We need a support for the tail of the right-hand gear drive in a low sheet-metal box, 1,000 a year. It also has to provide an M8 thread in the box's side.

Take x from the box's centre plane, y from its front face, z from its underside. The reducer's rear face is at y 110, its axis at x 76, z 82. It has four M5 threads on a 71 mm circle, at top, bottom, left and right. A 57 mm square motor continues rearward from it. The reducer's front is bolted up at y 6, and a link loads the output with up to 2,500 N upright at y −41.5.

The 1 mm skin's outer corners (x/z) are 165/0, 230/39, 230/96, 110/131, 50.5/131 and 33.5/111. Its rivets sit at x 210, y 148 below, at x 157, y 125 and 208 above, and 15 above and below the M8 thread, which is at y 145.5, z 67.

Keep clear of a power supply up to z 41 and x 57.5, and a fan up to z 29 beyond it. The drive's three cables run rearward over the fan at x 59 to 79, up to z 37.3. Inboard, a frame slides in from the rear, with screw heads that reach x 35.3. Air must pass outboard of the motor.

If the front fixing acted as a hinge, the link would press the reducer's tail with 2,500 × 47.5 / 104 = 1,142 N. A 2 mm web in its own plane takes that easily, so the part is laser-cut and folded DC01.

The web stands against the reducer's rear face, with a 58 mm square hole that the motor passes through. Three M5 screws hold it, at the top, bottom and outboard threads. Its lower edge is at z 45 over the supply and z 39 over the fan, which clears both and leaves 1.7 mm above the cables. Its inner edge, at x 36, clears the frame's screw heads by 0.7 mm. A 70 × 40 mm opening outboard lets air through.

Three tabs fold rearward to the skin. The lower one and the side one are 46 mm long; the side one carries a pressed-in M8 nut between two rivets. The shoulder tab is only 19 mm wide but 106 mm long, so that it reaches both upper rivets. It is folded last. The finish is powder coat, with the rivet holes, the nut's hole and the faces round the nut and under the M5 heads masked. A coat of 0.07 mm would close the 3.3 mm holes to 3.16 mm, too tight for 3.2 mm rivets, and would creep under the M8 screw's force; the bare faces also earth the part.

CAD program (FreeCAD, mm):

```python
"""Right bulkhead."""

import math

import FreeCAD as App
import Part
from FreeCAD import Vector

SIDES = (-1, 1)
SKIN_T = 1
WALL_T = 2
PLATE_T = 4
CLEAR = {3: 3.4, 4: 4.5, 5: 5.5, 6: 6.6, 8: 9, 10: 10.5, 12: 12.5}  # clearance holes
RIVET_HOLE = 3.3
CLINCH_HOLE = {3: 4.2, 4: 5.4, 5: 6.4, 6: 8.7, 8: 10.5}  # self-clinching nuts
CHINE, SIDE_LOW, SIDE_HIGH = (165, 0), (230, 39), (230, 96)
HUMP_OUT, HUMP_IN, CHANNEL = (110, 131), (50.5, 131), (33.5, 111)
SECTION = [(0, 0), CHINE, SIDE_LOW, SIDE_HIGH, HUMP_OUT, HUMP_IN, CHANNEL, (0, CHANNEL[1])]
BOTTOM, FLANK, SIDE, SHOULDER, HUMP, SLOPE, FLOOR = range(7)  # the faces between those corners
SHOULDER_RIVET_X, SHOULDER_RIVET_Y, SHOULDER_STRIP = 157, (42, 125, 208), (148, 166)  # a row along each shoulder
SIDE_TAB_Z = (45, 89)
MOUNT_Y, MOUNT_Z, MOUNT_RIVET_Z = (24, 145.5, 228), 67, 15  # three M8 threads a side
SHAFT_X, SHAFT_Z = 76, 82
REDUCER_L = 104
REDUCER_REAR_PCD = 71
MOTOR_SQUARE = 57
REDUCER_Y = WALL_T + PLATE_T
MOTOR_Y = REDUCER_Y + REDUCER_L
FLANK_TAB = (FLANK, 198, 219, 46)
SIDE_TAB = (SIDE, *SIDE_TAB_Z, 46)
SHOULDER_TAB = (SHOULDER, *SHOULDER_STRIP[::-1], 106)
BULKHEAD_RIVETS = [(FLANK, 210, 148), *((SHOULDER, SHOULDER_RIVET_X, y) for y in SHOULDER_RIVET_Y[1:])]
Y, Z = Vector(0, 1, 0), Vector(0, 0, 1)
CORNER_R = 2
BEND_R = 2 * WALL_T  # outside radius of the bends
RELIEF_W = max(WALL_T, 1.5)
RELIEF_D = BEND_R + max(0.75 * WALL_T, 1.5)


def outline(corners):
    """A flat face through the corners, each a point and a radius, rounded as far as its edges allow."""
    points = [p for p, r in corners]
    rounds = []
    for k, (p, r) in enumerate(corners):
        back, ahead = points[k - 1] - p, points[(k + 1) % len(points)] - p
        u, v = Vector(back).normalize(), Vector(ahead).normalize()
        half = u.getAngle(v) / 2
        if not r or half > math.radians(89.5):
            rounds.append([p])
            continue
        reach = min(r / math.tan(half), 0.45 * back.Length, 0.45 * ahead.Length)
        middle = p + (u + v).normalize() * (reach * (1 - math.sin(half)) / math.cos(half))
        rounds.append([p + u * reach, middle, p + v * reach])
    edges = []
    for k, arc in enumerate(rounds):
        edges.append(Part.makeLine(rounds[k - 1][-1], arc[0]))
        if len(arc) == 3:
            edges.append(Part.Arc(*arc).toShape())
    return Part.Face(Part.Wire(edges))


def inset(points, t):
    """The open line through the points, moved t to its left."""
    points = [Vector(x, y, 0) for x, y in points]
    normals = [Z.cross(b - a).normalize() for a, b in zip(points, points[1:])]
    return [p + (m + n) * (t / (1 + m.dot(n))) for p, m, n in zip(points, normals[:1] + normals, normals + normals[-1:])]


def on_box(face, x, y, depth=0):
    """A point on a face of the box, or depth under it, and the face's outward normal. On the upright side x is the height."""
    a, b = (Vector(p[0], y, p[1]) for p in SECTION[face : face + 2])
    out = Y.cross(b - a).normalize()
    along = (x - a.z) / (b.z - a.z) if face == SIDE else (x - a.x) / (b.x - a.x)
    return a + (b - a) * along - out * depth, out


def bend_line(face, start, end):
    """Both ends of a tab's bend line, its direction and the outward normal."""
    a, out = on_box(face, start, MOTOR_Y, SKIN_T)
    b, out = on_box(face, end, MOTOR_Y, SKIN_T)
    return a, b, (b - a).normalize(), out


def bend_notch(face, start, end, reach):
    """Corners of the web where a tab bends off, with a relief at each end."""
    a, b, way, out = bend_line(face, start, end)
    before, after = a - way * RELIEF_W, b + way * RELIEF_W
    return [
        (before, 0),
        (before - out * RELIEF_D, RELIEF_W / 2),
        (a - out * RELIEF_D, RELIEF_W / 2),
        (a - out * BEND_R, 0),
        (b - out * BEND_R, 0),
        (b - out * RELIEF_D, RELIEF_W / 2),
        (after - out * RELIEF_D, RELIEF_W / 2),
        (after, 0),
    ]


def box_tab(face, start, end, reach):
    """A tab along the box and the bend that joins it to the web."""
    a, b, way, out = bend_line(face, start, end)
    flat = outline([(a + Y * BEND_R, 0), (b + Y * BEND_R, 0), (b + Y * reach, CORNER_R), (a + Y * reach, CORNER_R)])
    c, d = a - out * BEND_R, b - out * BEND_R
    root = outline([(c, 0), (d, 0), (d + Y * WALL_T, 0), (c + Y * WALL_T, 0)])
    return [flat.extrude(out * -WALL_T), root.revolve(c + Y * BEND_R, way, 90)]


def opening(x, z, width, height, radius):
    """A rounded rectangular cutter through the web, centred on x and z."""
    corners = [(-1, -1), (1, -1), (1, 1), (-1, 1)]
    face = outline([(Vector(x + i * width / 2, MOTOR_Y, z + k * height / 2), radius) for i, k in corners])
    return face.extrude(Y * WALL_T)


def holes(places, d, deep):
    """Round holes under fasteners, each given by a point on the face that it bears on and that face's normal."""
    return [Part.makeCylinder(d / 2, deep + 0.6, at + out * 0.5, out * -1) for at, out in places]


def circle(pcd, angles):
    return [(pcd / 2 * math.cos(math.radians(a)), pcd / 2 * math.sin(math.radians(a))) for a in angles]


WALL = [(p.x, p.y) for p in inset(SECTION, SKIN_T)]  # the walls' outline, inside the skin

MID_RIVETS = [on_box(face, x, y) for face, x, y in BULKHEAD_RIVETS]
MOUNT = on_box(SIDE, MOUNT_Z, MOUNT_Y[1])
MOUNT_RIVETS = [on_box(SIDE, MOUNT_Z + s * MOUNT_RIVET_Z, MOUNT_Y[1]) for s in SIDES]
BULKHEAD_SCREWS = [(Vector(SHAFT_X + x, MOTOR_Y + WALL_T, SHAFT_Z + z), Y) for x, z in circle(REDUCER_REAR_PCD, (0, 90, 270))]


def web_corners(*points):
    return [(Vector(x, MOTOR_Y, z), CORNER_R) for x, z in points]


foot = on_box(FLANK, 190, MOTOR_Y, SKIN_T)[0]
web = [
    *web_corners((36, 45), (60, 45), (64, 39), (160, 39), (foot.x, foot.z)),
    *bend_notch(*FLANK_TAB),
    *web_corners(WALL[2]),
    *bend_notch(*SIDE_TAB),
    *web_corners(WALL[3]),
    *bend_notch(*SHOULDER_TAB),
    *web_corners(WALL[4], (56, WALL[4][1]), (36, 106)),
]
tabs = box_tab(*FLANK_TAB) + box_tab(*SIDE_TAB) + box_tab(*SHOULDER_TAB)
bulkhead = outline(web).extrude(Y * WALL_T).multiFuse(tabs).removeSplitter()

cutters = [
    opening(SHAFT_X, SHAFT_Z, MOTOR_SQUARE + 1, MOTOR_SQUARE + 1, 3),
    opening(SHAFT_X + 92, SHAFT_Z - 10, 70, 40, 12),  # air passes here
]
cutters += holes(BULKHEAD_SCREWS, CLEAR[5], WALL_T)
cutters += holes(MID_RIVETS + MOUNT_RIVETS, RIVET_HOLE, SKIN_T + WALL_T)
cutters += holes([MOUNT], CLINCH_HOLE[8], SKIN_T + WALL_T)
for cutter in cutters:
    bulkhead = bulkhead.cut(cutter)

result = bulkhead
Part.show(result)
```
